An air-driven solvent pump stands behind a partition in a chemical cabinet and needs a support. Once its pipe unions are undone, a fitter must be able to draw the pump straight out to the rear.

- Datum: the pump's vertical centreline, at the underside of its 6 mm rubber pad.
- Pump: about 14 kg, up to 132 cycles a minute. Its base has four M6 threads, 45 mm to either side and 18 mm to front and rear of the centreline.
- Inlet union: hangs down on the centreline, past the support; hexagon 38 mm across flats.
- Partition: 2 mm stainless sheet, its face 100 mm in front of the centreline. A 40 mm frame rail backs it from 30 to 70 mm above the datum.
- The pump's body comes within 20 mm of the partition.
- Solvent vapour and drips, 15 to 30 °C.
- 80 a year.

The pump has to leave to the rear with its inlet union still hanging below it, so a plain hole won't do. The shelf has a 50 mm slot, open at the rear. The union's hexagon is 44 mm over its corners and passes with 3 mm each side.

It is one piece of 304 stainless, laser-cut and folded once, which resists the solvent and welds to the partition. The flange stands up from the shelf and is 90 mm high. It ends 86 mm above the pad's seat, so it spans the rail behind the partition, and the pump's weight doesn't hang on thin sheet alone. Being 4 mm thick, it stays at least 16 mm clear of the pump.

The shelf is 190 mm wide, which leaves 70 mm of plate on each side of the slot. The pump's 137 N acts 92 mm from the fold, where the bending stress is 137 x 92 / 507 = 25 N/mm². That is low enough for a load that pulses all day. Four 6.6 mm holes take the screws from below.

The model, in FreeCAD:

```python
"""Pump shelf. Lies face down: z = 0 is its underside once fitted, 4 mm below the datum, and -y points to the rear, so FRONT is its rear edge. Its flange stands up against the partition. With its two unions undone, the pump slides out of the slot."""

import math

import FreeCAD as App
import Part
from FreeCAD import Vector

PANEL = 2
WALL_Y = 750
CLEAR = {3: 3.4, 4: 4.5, 5: 5.5, 6: 6.6, 8: 9}  # clearance holes
PIPE_Y = WALL_Y + PANEL + 100  # the plane of all pipes
PUMP_FEET = (90, 36)
SHELF_T = 4
SPIGOT_SLOT = 50
WIDTH = 190
FRONT = -40
FLANGE_DEEP = 90


def corners(w, h):
    return [(i * w / 2, j * h / 2) for i in (-1, 1) for j in (-1, 1)]


back = PIPE_Y - WALL_Y - PANEL
bend_y = back - 2 * SHELF_T
bend_z = -2 * SHELF_T


def section_point(y, z):
    return Vector(-WIDTH / 2, y, z)


def bend(r):
    """The quarter circle of a bend, from the shelf to the flange."""
    d = r * math.sqrt(0.5)
    return Part.Arc(
        section_point(bend_y, bend_z + r),
        section_point(bend_y + d, bend_z + d),
        section_point(bend_y + r, bend_z),
    ).toShape()


# Shelf and flange, folded from one sheet
leg = Part.makePolygon([
    section_point(back, bend_z),
    section_point(back, -FLANGE_DEEP),
    section_point(back - SHELF_T, -FLANGE_DEEP),
    section_point(back - SHELF_T, bend_z),
])
shelf = Part.makePolygon([
    section_point(bend_y, -SHELF_T),
    section_point(FRONT, -SHELF_T),
    section_point(FRONT, 0),
    section_point(bend_y, 0),
])
section = Part.Wire([bend(2 * SHELF_T), leg, bend(SHELF_T), shelf])
part = Part.Face(section).extrude(Vector(WIDTH, 0, 0))

# Slot, open at the rear (-y)
r = SPIGOT_SLOT / 2
slot_end = Part.Arc(Vector(-r, 0, -12), Vector(0, r, -12), Vector(r, 0, -12)).toShape()
slot_sides = Part.makePolygon([
    Vector(r, 0, -12),
    Vector(r, FRONT - 10, -12),
    Vector(-r, FRONT - 10, -12),
    Vector(-r, 0, -12),
])
slot = Part.Face(Part.Wire([slot_end, slot_sides])).extrude(Vector(0, 0, 24))
part = part.cut(slot)

# Holes for the pump's feet
for x, y in corners(*PUMP_FEET):
    part = part.cut(Part.makeCylinder(CLEAR[6] / 2, 24, Vector(x, y, -12)))

result = part.removeSplitter()
Part.show(result)
```
